- Hinge pin for one side of a robot finger's knuckle. It must come out again with a hand tool for repair.
- Datum: outer face of the knuckle's cheek, depth measured inward.
- Cheek: bronze bush from 0 to 2 mm deep, 3 mm bore; the pin turns in it.
- Finger: aluminium, begins just behind the bush. A 3 mm hole goes down to 4.4 mm, then M2 from there to 7.3 mm. The pin is fixed in it.
- The neighbouring finger passes close by, so nothing may stand out of the cheek.
- Load: 230 N across the pin, at the bush.
- 100 a year, greased.

With nothing allowed outside the cheek, an ordinary shoulder screw is out: its head would stand proud. This one has no head. The journal itself is the shoulder. It is 4.4 mm long and seats at the bottom of the finger's 3 mm hole, and an M2 thread pulls it tight, 2 mm long beyond its 0.9 mm relief groove.

The key's socket has to go into the journal's outer end: a 1.5 mm hexagon, 1.4 mm deep with its drilled hole a little deeper. Round it about 4.9 mm² of the section remains, and 230 N puts 47 MPa of shear there, little for 42CrMo4.

The journal is 2.97 mm, which gives 0.03 mm of play in the bush. The 0.2 mm chamfer at its outer end leaves 1.8 mm of the bush bearing, so pressure on the bronze is 230 / (3 × 1.8) = 43 MPa.

Journal and thread are turned in one chucking, so they share an axis. A relief groove lets the shoulder seat fully. The pin is nickel-plated.

CAD program (build123d, mm):

```python
"""Knuckle pin. A headless shoulder screw, so that the finger comes out of its knuckle again; origin in its outer end, level with the cheek's outer face, and depth runs along -z."""

from build123d import *

Z = Vector(0, 0, 1)
UP = (Align.CENTER, Align.CENTER, Align.MIN)
DOWN = (Align.CENTER, Align.CENTER, Align.MAX)
AXLE = 3
RUNNING = 0.03
EDGE_BREAK = 0.2
RELIEF = {1.6: (1.15, 0.9), 2: (1.5, 0.9), 2.5: (1.9, 0.9)}  # where a turned thread ends: diameter, width
CHEEK_OUT = 10.1
PIVOT_KEY = 1.5
PIVOT_KEY_DEEP = 1.4
AXLE_SHOULDER, AXLE_THREAD = 5.7, 2  # the pin's seat, measured from the finger's middle as CHEEK_OUT and AXLE_BOSS_IN are, and its thread
AXLE_BOSS_IN = 2.8


def level(z=0):
    return Plane.XY.offset(z)


def boss(at, way, d, high):
    with Locations(Plane(at, z_dir=way)):
        Cylinder(d / 2, high, align=UP)


def hole(at, way, d, deep, lead=0):
    """A round hole from at, with a 45 degree lead-in or countersink."""
    with Locations(Plane(at, z_dir=way)):
        Cylinder(d / 2, deep, align=UP, mode=Mode.SUBTRACT)
        if lead:
            Cone(d / 2 + lead, d / 2, lead, align=UP, mode=Mode.SUBTRACT)


def relief(at, way, d):
    groove, wide = RELIEF[d]
    hole(at, way, d, wide)
    boss(at, way, groove, wide)


def key_socket(top):
    """For a 1.5 mm hexagon key."""
    hole(Z * top, -Z, PIVOT_KEY, PIVOT_KEY_DEEP + 0.6)
    with BuildSketch(level(top)) as hexagon:
        RegularPolygon(PIVOT_KEY / 2 + 0.01, 6, major_radius=False)
    extrude(hexagon.sketch, -PIVOT_KEY_DEEP, mode=Mode.SUBTRACT)


journal = CHEEK_OUT - AXLE_SHOULDER
with BuildPart() as screw:
    Cylinder((AXLE - RUNNING) / 2, journal, align=DOWN)
    Cylinder(AXLE_THREAD / 2, CHEEK_OUT - AXLE_BOSS_IN, align=DOWN)
    chamfer(screw.edges().filter_by(GeomType.CIRCLE).group_by(Axis.Z)[0] + screw.edges().filter_by(GeomType.CIRCLE).group_by(Axis.Z)[-1], EDGE_BREAK)
    relief(-Z * journal, -Z, AXLE_THREAD)
    key_socket(0)

result = screw.part
```
